Two links carry the moving end of a derailleur as a parallelogram, and this is the outboard one. It joins two parallel 4 mm pins, 43 mm apart, one through the body and one through the moving end. At each pin it must straddle a pair of lugs 10.5 mm high in all, with a 3 mm spacer on top; the lugs' faces have 1° of draft. The link swings through 69°, and the other link comes within 6.8 mm of the pins' line on the inboard side. The motor housing, which sits on the body, comes closer: at one end of the swing its rounded corner is 4.2 mm from that line, some 8 mm along from the body's pin. A knock on the chain cage puts up to 480 N along it. It is the part that meets stones, rain and the ground first. Yearly quantity: 20,000.

An exposed, forked part at this volume suits die-cast A380 aluminium, tumbled and painted.

The section is a channel. Ears above and below take the pins, and a web about 2.5 mm thick joins them on the outboard side, which leaves the inboard side open for the lugs to swing in. The web alone has some 35 mm², so 480 N pulls it with 14 MPa, before any bending. On the inboard side the link stays within 4.4 mm of the pins' line, clear of the other link. Past the body's pin its inboard edge draws back toward the web, which leaves about 0.5 mm to the motor housing at the end of the swing.

The gap between the ears is 14.2 mm for 13.5 mm of lug and spacer. The 0.35 mm at each ear allows for the lugs' draft and the paint.

Both pin holes are reamed to 4 mm in one pass from below, so the ears line up. They end blind in the upper ear, which keeps the visible top closed and dirt out.

CAD program (CadQuery, mm):

```python
"""Outer link."""

from math import radians, sin, tan
import cadquery as cq

DRAFT = 1
SLOPE = tan(radians(DRAFT))
LINK_L = 43
PIN_D = 4
LUG_TOP = -7
LUG_BOTTOM = -17.5
SPACER_L = 3
LINK_BOTTOM = -20.6
OUTER_TOP, OUTER_PARTING, OUTER_PIN_TOP = 1.2, 0.8, -1.4
OUTER_PLAY = 0.35  # at each ear of the outer link, with room for the lugs' draft and the paint
OUTER_LINK = [(4.6, -4.4, 4.3), (4.6, 4.8, 4.2), (-24, 8, 90), (-47.6, 5.6, 4.6), (-47.6, -4.4, 4.3), (-40.5, -3.6, 5), (-33, 0.7, 12), (-20, 0.5, 40), (-5, -4, 10)]
OUTER_PAD = [(4.2, -4, 3.9), (4.2, 2.8, 2.4), (-6.3, 2.8), (-6.3, -3.1)]  # a low step at the body's end
OUTER_WEB = [(-3.8, 3.3), (-2.5, 10), (-38.5, 10), (-37, 4.3), (-24, 5.2, 60)]


def outline(plane, start, corners):
    """Draws a closed outline of (x, y, radius) corners at a level of a plane."""
    wp = cq.Workplane(plane).workplane(offset=start)
    points = [cq.Vector(*c[:2]) for c in corners]
    for i, (p, corner) in enumerate(zip(points, corners)):
        r = corner[2] if len(corner) > 2 else 0
        back = (points[i - 1] - p).normalized()
        ahead = (points[(i + 1) % len(points)] - p).normalized()
        half = back.getAngle(ahead) / 2
        first = p + back * (r / tan(half))
        wp = wp.lineTo(first.x, first.y) if i else wp.moveTo(first.x, first.y)
        if r:
            middle = p + (back + ahead).normalized() * (r / sin(half) - r)
            last = p + ahead * (r / tan(half))
            wp = wp.threePointArc((middle.x, middle.y), (last.x, last.y))
    return wp.close()


def pad(corners, start, end, plane="XY"):
    """Extrudes an outline from one level of a plane to another."""
    return outline(plane, start, corners).extrude(end - start)


def outer_channel():
    low, high = LUG_BOTTOM - OUTER_PLAY, LUG_TOP + SPACER_L + OUTER_PLAY
    channel = pad([(-10, low - 10 * SLOPE), (12, low + 12 * SLOPE), (12, high - 12 * SLOPE), (-10, high + 10 * SLOPE)], -55, 10, "YZ")
    return channel.cut(pad(OUTER_WEB, LINK_BOTTOM, OUTER_TOP))


def pin_hole(d, depth, ream):
    """A drilled hole, reamed to 0.5 short of its depth."""
    r, bore, deep = d / 2, ream / 2, depth - 0.5
    return (
        cq.Workplane("XZ")
        .polyline([(0, -1), (bore, -1), (bore, deep), (r, deep), (r, depth), (0, depth + 0.6 * r)])
        .close()
        .revolve(360, (0, 0, 0), (0, 1, 0))
    )


fall = 8 * SLOPE

# widest at the parting, with draft to both sides of it
ear_top = OUTER_TOP + 0.2
ear_section = [
    (OUTER_PARTING - 8, LUG_TOP + fall), (OUTER_PARTING, LUG_TOP), (OUTER_PARTING + 8, LUG_TOP + fall),
    (OUTER_PARTING + 8, ear_top - fall), (OUTER_PARTING, ear_top), (OUTER_PARTING - 8, ear_top - fall),
]
ear = (
    cq.Workplane("XY", origin=(-LINK_L - 0.2, OUTER_PARTING, LUG_TOP))
    .circle(10 / 2)
    .extrude(OUTER_TOP + 1 - LUG_TOP)
    .union(pad(OUTER_PAD, LUG_TOP, OUTER_TOP + 1))
    .intersect(pad(ear_section, -55, 10, "YZ"))
)

link_section = [
    (OUTER_PARTING - 8, LINK_BOTTOM + fall), (OUTER_PARTING, LINK_BOTTOM), (4.5, LINK_BOTTOM + fall / 2, 3), (9, LINK_BOTTOM + 3.5), (9, OUTER_TOP - 3.8),
    (3.2, OUTER_TOP - fall / 3, 2), (OUTER_PARTING, OUTER_TOP), (OUTER_PARTING - 8, OUTER_TOP - fall),
]
link = (
    pad(OUTER_LINK, LINK_BOTTOM, OUTER_TOP)
    .intersect(pad(link_section, -55, 10, "YZ"))
    .union(ear)
    .cut(outer_channel())
)

bore = pin_hole(3.8, OUTER_PIN_TOP - LINK_BOTTOM + 0.6, ream=PIN_D)
for x in (0, -LINK_L):
    link = link.cut(bore.translate((x, 0, LINK_BOTTOM)))

result = link
```
